This is the top half of a spa air blower's canister: it holds delivered air at up to 13.5 kPa and 80 °C, takes 50 to 160 N of upward thrust from the motor's hood, and ends in a G1 1/2 male neck for a hand-tightened union. From the joint face and the canister's axis, the lower half brings a Ø147.4 lip 2.5 mm high, eight M3 screws on Ø162 and a 148 × 3 O-ring; the hood brings a Ø37.5 spigot 7 mm long above a shoulder at 65.6 mm; the neck's axis lies 37 mm out and its top face, sealed by a 36 × 2 O-ring, at 126 mm; an M16 cord gland sits 43.5 mm out, 67.5° from the neck. Inside the neck a Ø29 rubber-faced poppet must close against returning water and lift 8 mm, under a notched Ø36.6 guide that lies flush with the top; 30,000 a year.

Pressure on the O-ring's circle gives 232 N and the hood 160 N. The squeezed ring, of 50 Shore A, pushes the halves apart with about 1 N per millimetre of its length, some 470 N in all, so each screw carries about 108 N. The flat roof is the weak place, so two ribs 18 mm deep cross it from wall to wall, turned to miss both neck and gland. A socket of Ø38 reaches down to centre the hood and bear on it.

Flame-retardant ABS is injection moulded along the axis, and two slides form the neck's thread. Nothing else stands on the roof in their way. The thread starts 5.5 mm up, above a foot thinned to the thread's root against sink marks.

The valve seat is a narrow crest, rounded to 0.4 mm, inside a Ø37 bore. Four ribs in that bore lead the poppet and key the guide.

At the joint, a groove 2.3 mm deep squeezes the 3 mm ring by 23 %. The flange is 7 mm thick, cored from below to 3 mm.

The part in CadQuery (millimetres):

```python
"""Upper housing."""

import cadquery as cq
from math import cos, radians, sin, tan

DRAFT = 0.6
CORE_DRAFT = 1.1
PLAY = 0.25
SLOPE, CORE_SLOPE = tan(radians(DRAFT)), tan(radians(CORE_DRAFT))
BODY_R, STEP_R = 75, 64
UPPER_H, LOWER_H, STEP_H = 62, 89, 36
UPPER_FLANGE_R, UPPER_FLANGE_T = 86.5, 7
BOLTS = 8
BOLT_R = 81
BOLT_START = 22.5
BOLT_HOLE = 3.6
FIN_T, FIN_R, FIN_STOP_R, FIN_STOP_H = 3, 71.3, 73.5, 12.5
GUSSET_T, GUSSET_R, GUSSET_H = 2.4, 79.5, 55
BORE_R, WALL, LIP_R, LIP_H, POCKET_R, POCKET_W, POCKET_ARC = 72.3, 3, 73.7, 2.5, 81.5, 5, 35
HOUSING_GROOVE_W = 3.9
HOUSING_GROOVE_H = 2.3
SOCKET_R, SOCKET_T, RIB_T, ROOF_RIBS, ROOF_RIB_H, ROOF_RIB_START = 19, 1.6, 1.4, 2, 18, 30
CAP_H = 50
INTAKE_GAP = 13
THREAD_R, PITCH, THREAD_DEPTH, THREAD_ROOT, THREAD_ANGLE = 23.9, 25.4 / 11, 1.5, 0.4, 55
NECK_OFFSET, NECK_ANGLE, NECK_FOOT = 37, 247.5, 5.5
NECK_H = 28
NECK_BORE_R = 18.5
NECK_TURNS = 10
SEAT_R = 12.5
SEAT_H = 1.5
SEAT_CREST = 0.4
GUIDE_T = 3
GUIDE_RIBS = 4
GUIDE_RIB_L = 4.5
GUIDE_NOTCH = 1.5
PLATE_Z = 28
PLATE_T = 1.2
BRIDGE_TOP = 92
BOSS_H = 10
MOUNT_T = 5
FAN_MOUNT_SQUEEZE = 0.1
BUFFER_H = 16
BUFFER_SQUEEZE = 2.5
HOOD_T = 2
GLAND_X = -43.5
GLAND_D = 16
SHOULDER_Z = CAP_H + INTAKE_GAP
JOINT_Z = SHOULDER_Z + LOWER_H
ROOF_Z = JOINT_Z + UPPER_H + STEP_H
NECK_X, NECK_Y = NECK_OFFSET * cos(radians(NECK_ANGLE)), NECK_OFFSET * sin(radians(NECK_ANGLE))
NECK_TOP = ROOF_Z + NECK_H
GUIDE_Z = NECK_TOP - GUIDE_T  # the union's tail holds the valve in; with the union open it lifts out as one cartridge
FAN_Z = SHOULDER_Z + WALL + MOUNT_T - FAN_MOUNT_SQUEEZE
MOTOR_Z = FAN_Z + PLATE_Z + PLATE_T
HOOD_Z = MOTOR_Z + BRIDGE_TOP + BOSS_H + BUFFER_H - BUFFER_SQUEEZE


def profile(*corners):
    """Half section through corners (r, z); a third number rounds that corner."""
    points = [corner[:2] for corner in corners]
    outline = cq.Sketch().polygon(points + points[:1])
    for r, z, radius in (corner for corner in corners if len(corner) == 3):
        outline = outline.vertices(cq.selectors.NearestToPointSelector((r, z, 0))).fillet(radius).reset()
    return outline


def thread_turn(root_r, open_r):
    """One right-hand turn of a thread groove, narrow at root_r and wide at open_r."""
    depth = abs(open_r - root_r)
    mouth = THREAD_ROOT + 2 * depth * tan(radians(THREAD_ANGLE / 2))
    return (
        cq.Workplane("XZ")
        .polyline([(root_r, -THREAD_ROOT / 2), (open_r, -mouth / 2), (open_r, mouth / 2), (root_r, THREAD_ROOT / 2)])
        .close()
        .sweep(cq.Wire.makeHelix(PITCH, PITCH, root_r), isFrenet=True)
    )


def pocket_outline(width):
    """An arc-shaped slot round the z axis, centred on +x."""
    inner, outer = POCKET_R - width / 2, POCKET_R + width / 2
    c, s = cos(radians(POCKET_ARC / 2)), sin(radians(POCKET_ARC / 2))
    tip_x, tip_y = POCKET_R * c - width / 2 * s, POCKET_R * s + width / 2 * c
    return (
        cq.Sketch()
        .arc((inner * c, -inner * s), (inner, 0.0), (inner * c, inner * s))
        .arc((inner * c, inner * s), (tip_x, tip_y), (outer * c, outer * s))
        .arc((outer * c, outer * s), (outer, 0.0), (outer * c, -outer * s))
        .arc((outer * c, -outer * s), (tip_x, -tip_y), (inner * c, -inner * s))
        .assemble()
    )


def housing_half(depth, flange_r, flange_t):
    """The stepped, finned cup that both halves share, standing on its joint face."""
    shoulder_r, end_r, top = BODY_R - depth * SLOPE, STEP_R - STEP_H * SLOPE, depth + STEP_H
    half = cq.Workplane("XZ").placeSketch(profile(
        (BORE_R, 0), (flange_r, 0, 0.5), (flange_r - 0.15, flange_t, 0.5),
        (BODY_R - flange_t * SLOPE, flange_t, 1), (shoulder_r, depth, 1.2), (STEP_R, depth, 1), (end_r, top, 1.2),
        (0, top), (0, top - WALL), (STEP_R - WALL - STEP_H * CORE_SLOPE, top - WALL, 1.5), (STEP_R - WALL, depth - WALL, 1),
        (BORE_R - depth * CORE_SLOPE, depth - WALL, 0.8))).revolve()
    # Fins, stepped for the rim of an intake cap that only the lower half carries
    for reach, height in ((FIN_R, STEP_H), (FIN_STOP_R, FIN_STOP_H)):
        length = reach - STEP_R + 2.5
        half = half.union(
            cq.Workplane("XY", origin=(0, 0, depth - 1))
            .polarArray(reach - length / 2, BOLT_START, 360, BOLTS)
            .rect(length, FIN_T)
            .extrude(height + 1, taper=DRAFT)
        )
    # Gussets between the screws; none at the front, where the labels lie
    gusset = cq.Workplane("XY").placeSketch(*[
        cq.Sketch()
        .rect(reach - BODY_R + 2, GUSSET_T - 2 * z * SLOPE)
        .moved(cq.Location((reach + BODY_R - 2) / 2, 0, z))
        for z, reach in ((flange_t - 1, GUSSET_R), (GUSSET_H, shoulder_r - 0.2))
    ]).loft(ruled=True).val()
    half = half.union(
        cq.Workplane("XY")
        .polarArray(0, -90 + 360 / BOLTS, 360 / BOLTS, BOLTS - 1, fill=False)
        .eachpoint(lambda loc: gusset.moved(loc))
    )
    # Screw holes
    screw_hole = cq.Solid.makeCone(BOLT_HOLE / 2 + flange_t * SLOPE, BOLT_HOLE / 2, flange_t)
    half = half.cut(
        cq.Workplane("XY")
        .polarArray(BOLT_R, BOLT_START, 360, BOLTS)
        .eachpoint(lambda loc: screw_hole.moved(loc))
    )
    # Pockets core out the flange
    pocket_h = flange_t - WALL
    pocket = cq.Workplane("XY").placeSketch(
        pocket_outline(POCKET_W),
        pocket_outline(POCKET_W - 2 * pocket_h * tan(radians(2))).moved(cq.Location(0, 0, pocket_h)),
    ).loft(ruled=True).val()
    return half.cut(
        cq.Workplane("XY")
        .polarArray(0, 0, 360, BOLTS)
        .eachpoint(lambda loc: pocket.moved(loc))
    )


def rib(length, height):
    """An inner rib with its root at z = 0, thinning toward its crest."""
    return cq.Workplane("XY").rect(length, RIB_T + 2 * height * SLOPE).extrude(height, taper=DRAFT)


def outlet_neck():
    """The threaded neck with the check valve's round-crested seat, standing on the roof."""
    root_r, rib_h = THREAD_R - THREAD_DEPTH, GUIDE_Z + GUIDE_NOTCH - PLAY - ROOF_Z
    neck = cq.Workplane("XZ").placeSketch(profile(
        (SEAT_R, -1), (root_r - 0.1, -1), (root_r - 0.1, NECK_FOOT), (THREAD_R, NECK_FOOT + 1), (THREAD_R, NECK_H - 1.5),
        (root_r - 0.1, NECK_H), (NECK_BORE_R, NECK_H), (NECK_BORE_R - NECK_H * SLOPE, 0),
        (SEAT_R + 1.8, 0), (SEAT_R + 2 * SEAT_CREST, SEAT_H, SEAT_CREST), (SEAT_R, SEAT_H, SEAT_CREST))).revolve()
    # The thread starts above a plain foot, which is thinned to the thread's root against sink
    groove = thread_turn(root_r, THREAD_R + 0.1).val()
    neck = neck.cut(
        cq.Workplane("XY")
        .pushPoints([(0, 0, NECK_FOOT + turn * PITCH) for turn in range(NECK_TURNS)])
        .eachpoint(lambda loc: groove.moved(loc))
    )
    # Ribs lead the poppet, and key the valve guide under the tail
    guide_rib = rib(GUIDE_RIB_L, rib_h + 0.5).translate((0, 0, -0.5)).val()
    return neck.union(
        cq.Workplane("XY")
        .polarArray(NECK_BORE_R - 0.5, 180 / GUIDE_RIBS, 360, GUIDE_RIBS)
        .eachpoint(lambda loc: guide_rib.moved(loc))
    )


top, mouth = ROOF_Z - JOINT_Z, HOOD_Z + HOOD_T - JOINT_Z
outer_r, lean = SOCKET_R + SOCKET_T, (top - mouth) * SLOPE
housing = housing_half(UPPER_H, UPPER_FLANGE_R, UPPER_FLANGE_T)
# Rebates for the centring lip and for the O-ring round it
housing = housing.cut(cq.Workplane("XY").circle(LIP_R + PLAY).extrude(LIP_H + 0.4))
housing = housing.cut(cq.Workplane("XY").circle(LIP_R + HOUSING_GROOVE_W).extrude(HOUSING_GROOVE_H))
# Socket that centres the motor hood and bears on it
housing = housing.union(
    cq.Workplane("XZ")
    .placeSketch(profile((SOCKET_R, mouth), (outer_r, mouth), (outer_r + lean, top - 1), (SOCKET_R - lean, top - 1)))
    .revolve()
)
# Ribs from wall to wall stiffen the roof against the mount's thrust and the air pressure
roof_rib = (
    rib(2 * STEP_R - WALL - 1, ROOF_RIB_H + 1)
    .rotate((0, 0, 0), (1, 0, 0), 180)
    .translate((0, 0, top - WALL + 1))
    .val()
)
housing = housing.union(
    cq.Workplane("XY")
    .polarArray(0, ROOF_RIB_START, 180 / ROOF_RIBS, ROOF_RIBS, fill=False)
    .eachpoint(lambda loc: roof_rib.moved(loc))
)
# Outlet
housing = housing.union(outlet_neck().translate((NECK_X, NECK_Y, top)))
housing = housing.cut(
    cq.Workplane(obj=cq.Solid.makeCone(SEAT_R + 1, SEAT_R, WALL)).translate((NECK_X, NECK_Y, top - WALL))
)
# Hole for the M16 cord gland
housing = housing.cut(
    cq.Workplane("XY", origin=(GLAND_X, 0, top - WALL)).circle(GLAND_D / 2 + 0.2).extrude(WALL)
)

result = housing
```
